In a servo actuator a nut travels along a turning 21 mm screw, inside a greased tube of 56 mm bore. A soft stop is needed between the nut and the 36 mm collar at the screw's root. Taking the collar's face as zero, the nut's 45 mm face comes no nearer than 12.4 mm in normal work. The control brakes the drive before that, so only an overrun at up to 10 mm/s reaches the stop. The moving parts then act on the nut like a mass of about 2,400 kg. 150 a year.

At 10 mm/s the overrun carries ½ × 2,400 × 0.01² = 0.12 J, little enough for a plain rubber ring. NBR stands the grease. I cut the ring from 8 mm sheet, so it needs no mould.

The thickness leaves 4.4 mm free at the end of normal travel, so the ring isn't touched in service. The 23 mm bore clears the turning screw by 1 mm all round. The outside is 46 mm, to cover the nut's face, and the ring is glued there, because that face is wider than the collar and doesn't turn.

The collar's flat face, 35 mm across inside its chamfer, presses on 547 mm². With a modulus near 5 MPa the ring gives way by about 0.8 mm. A run-on at full speed would crush it, so the control has to prevent that.

CAD program (OpenSCAD, mm):

```openscad
// Buffer. Rubber end stop of the retracted nut. Here z = 0 is the ring's free face, not the collar's, and the nut's face lies at z = 8

$fn = 96;

SCREW_D = 21;

d = 46;
bore = SCREW_D + 2;
z0 = 0;
z1 = 8;
eps = 0.01;

difference() {
    translate([0, 0, z0])
        cylinder(d = d, h = z1 - z0);
    translate([0, 0, z0 - eps])
        cylinder(d = bore, h = z1 - z0 + 2 * eps);
}
```
